Please design the pinion that turns a robot arm about its vertical axis.

It sits on a servo motor's shaft: 22 mm diameter, 55 mm long from the mounting face, with a 6 mm wide key. It drives a spur gear of module 2 with 88 teeth and a 20° pressure angle. The axes are 110 mm apart, and the gear's teeth lie 32 to 54 mm from the motor's mounting face.

The motor runs at up to 3,000 rpm in both directions and reverses often. At the arm's peak torque the pinion carries 20 N m. It runs in grease in a closed room. The motor comes out for service with the pinion on it, so nothing may work loose along the shaft. 200 a year.

Axes 110 mm apart at module 2 make 110 teeth in all, so the pinion has 22. At its 22 mm pitch radius, 20 N m is 910 N. Over the gear's 22 mm width that bends the teeth with only about 60 MPa, so wear on the flanks decides. Hence 16MnCr5, hobbed and case-hardened on the teeth.

The teeth are 24 mm wide and cover the gear by 1 mm on either side, so small errors in height cost no contact. They end flush with the shaft.

Toward the motor is a hub 16 mm long and 38 mm in diameter. The tooth roots are at 39 mm, so the hob runs out over it freely. It holds an M6 set screw, a quarter turn from the keyway, which fixes the pinion along the shaft. The screw goes in with thread lock, as the motor reverses often. Between the keyway's corners and the tooth roots 5.4 mm of steel remain. Both mouths of the bore have a lead-in.

The part in FreeCAD (millimetres):

```python
"""J1 pinion. z = 0 is the hub's end, 15 from the motor's mounting face; z points away from the motor."""

import math
import FreeCAD as App
import Part
from FreeCAD import Vector


def polar(r, angle):
    return Vector(r * math.cos(math.radians(angle)), r * math.sin(math.radians(angle)), 0)


def gear_outline(module, teeth, backlash):
    """Involute teeth of 20 degrees, the first on +x."""
    pitch = module * teeth / 2
    base, tip, root = pitch * math.cos(math.radians(20)), pitch + module, pitch - 1.25 * module

    def involute(r):
        return math.degrees(math.sqrt(max(r * r / base / base - 1, 0)) - math.acos(min(base / r, 1)))

    def half(r):
        return math.degrees((math.pi * module / 2 - backlash) / 2 / pitch) + involute(pitch) - involute(r)

    low, edges = max(base, root), []
    step = 360 / teeth
    for k in range(teeth):
        a = k * step
        right, left = [[polar(r, a + side * half(r)) for r in (low, (low + tip) / 2, tip)] for side in (-1, 1)]
        gap = [polar(root, a + half(low)), polar(root, a + step / 2), polar(root, a + step - half(low))]
        edges.append(Part.Arc(*right).toShape())
        edges.append(Part.Arc(right[2], polar(tip, a), left[2]).toShape())
        edges.append(Part.Arc(*left[::-1]).toShape())
        if low > root:
            edges.append(Part.LineSegment(left[0], gap[0]).toShape())
        edges.append(Part.Arc(*gap).toShape())
        if low > root:
            edges.append(Part.LineSegment(gap[2], polar(low, a + step - half(low))).toShape())
    return Part.Face(Part.Wire(edges))


KEYS = {22: (6, 2.8)}    # DIN 6885: shaft, key width, depth in the hub


def keyway(shaft, z0, z1):
    width, depth = KEYS[shaft]
    return Part.makeBox(shaft / 2 + depth, width, z1 - z0, Vector(0, -width / 2, z0))


def set_screw_hole(hub, z, size):
    return Part.makeCylinder(size / 2, hub / 2 + 1, Vector(0, 0, z), Vector(0, 1, 0))


def bored(d, z0, z1, lead=0.6):
    """The bore from z0 to z1, with a lead-in at each mouth."""
    r = d / 2
    points = [(0, z0), (r + lead, z0), (r, z0 + lead), (r, z1 - lead), (r + lead, z1), (0, z1), (0, z0)]
    profile = Part.Face(Part.makePolygon([Vector(x, 0, z) for x, z in points]))
    return profile.revolve(Vector(0, 0, 0), Vector(0, 0, 1), 360)


BACKLASH = 0.05     # in modules
J1_MODULE = 2
J1_PINION_TEETH = 22
J1_PINION_WIDE = 24

hub = Part.makeCylinder(38 / 2, 16)
outline = gear_outline(J1_MODULE, J1_PINION_TEETH, BACKLASH * J1_MODULE)
outline.translate(Vector(0, 0, 16))
gear = outline.extrude(Vector(0, 0, J1_PINION_WIDE))

pinion = hub.fuse(gear)
pinion = pinion.cut(bored(22, 0, 16 + J1_PINION_WIDE))
pinion = pinion.cut(set_screw_hole(38, 8, 6))
pinion = pinion.cut(keyway(22, -1, 60))

result = pinion.Solids[0]
Part.show(result)
```
